Each of a robot's two drive wheels is belt-driven, and the motor has to hang on the wheel's bearing block. Origin: the axle, on the block's outer face, with x to the back and z up.

The block has M4 threads at (±23, ±20), and the axle's 16 mm collar turns in the middle. Round the collar the wheel's bearing, 28 mm across, ends flush with the block's face; only your part keeps it, and with it the axle and wheel, from sliding out. The gearmotor, 42 mm across and 0.7 kg, sits behind your part's plane with its shaft at (-45.8, 44.2). It has a 25 mm pilot, 2 mm high, and four M4 threads on a 35 mm circle. Both pulleys start 6 mm out from the block's face; the wheel's has flanges 55.3 mm across. The toothed belt has a fixed length, pulls with up to 126 N, and must be tensioned with the pulleys on. One design for left and right, please: 40 a year.

The space decides this part. Between the block's face and the pulleys there are 6 mm, and an M4 button head takes 2.2. A 3 mm plate leaves 0.8 mm of air, and at that thickness steel is the stiff choice. It is laser-cut and zinc-plated.

To tension the belt, the whole plate moves with its motor. The four holes on the block are slots with 3 mm of travel, laid along the line from axle to motor, so moving the plate changes nothing but the belt's length of run. The motor itself stays centred by its pilot in a 25.3 mm hole.

The slots' screws stand 30.5 mm from the axle, and the pulley's flange ends at 27.7. A hex key therefore passes the pulley, and the belt can be set with both pulleys on. A 24 mm hole clears the axle's collar by 2.5 mm at either end of the travel, and its edge still covers the bearing's rim by 0.5 mm or more all round, which holds the bearing in the block. The plate is flat and has no countersinks, so turned over it fits the other side.

CAD program (build123d, mm):

```python
"""Motor plate. Its slots run along the belt, to tension it; a key reaches their screws past the pulley.

Drawn flat, for the left side: x is to the back, y is up (the brief's z), and z runs outward from the block's face.
"""

import math
from build123d import *

SHEET = 3
CLEAR = {3: 3.4, 4: 4.5, 5: 5.5}  # ISO 273 medium
WHEEL_Y = 18
WHEEL_R = 75
BELT_CENTRES = 63.7
BELT_LEAN = 46
MOTOR_Y = WHEEL_Y - BELT_CENTRES * math.sin(math.radians(BELT_LEAN))
MOTOR_Z = WHEEL_R + BELT_CENTRES * math.cos(math.radians(BELT_LEAN))


def corners(w, h, x=0, y=0):
    return [(x + a * w / 2, y + b * h / 2) for a in (1, -1) for b in (1, -1)]


def polar(r, angle):
    return r * math.cos(math.radians(angle)), r * math.sin(math.radians(angle))


def bolt_circle(d, start=45):
    return [polar(d / 2, start + 90 * k) for k in range(4)]


def shifted(points, x, y):
    return [(u + x, v + y) for u, v in points]


BLOCK_HOLES = corners(46, 40)
MOTOR_HOLES = bolt_circle(35)


def circles(points, d):
    """Holes in a sketch."""
    with Locations(*points):
        Circle(d / 2, mode=Mode.SUBTRACT)


motor = (MOTOR_Y - WHEEL_Y, MOTOR_Z - WHEEL_R)
with BuildPart() as part:
    with BuildSketch() as plan:
        Polygon((-30, -28), (30, -28), (30, 28), *shifted([(12, 24), (-12, 24), (-24, 12), (-24, -14)], *motor), align=None)
        fillet(plan.vertices(), 6)
        with Locations(*BLOCK_HOLES):
            SlotCenterToCenter(3, CLEAR[4], rotation=90 + BELT_LEAN, mode=Mode.SUBTRACT)
        circles([(0, 0)], 24)
        circles([motor], 25.3)
        circles(shifted(MOTOR_HOLES, *motor), CLEAR[4])
    extrude(amount=SHEET)

result = part.part
```
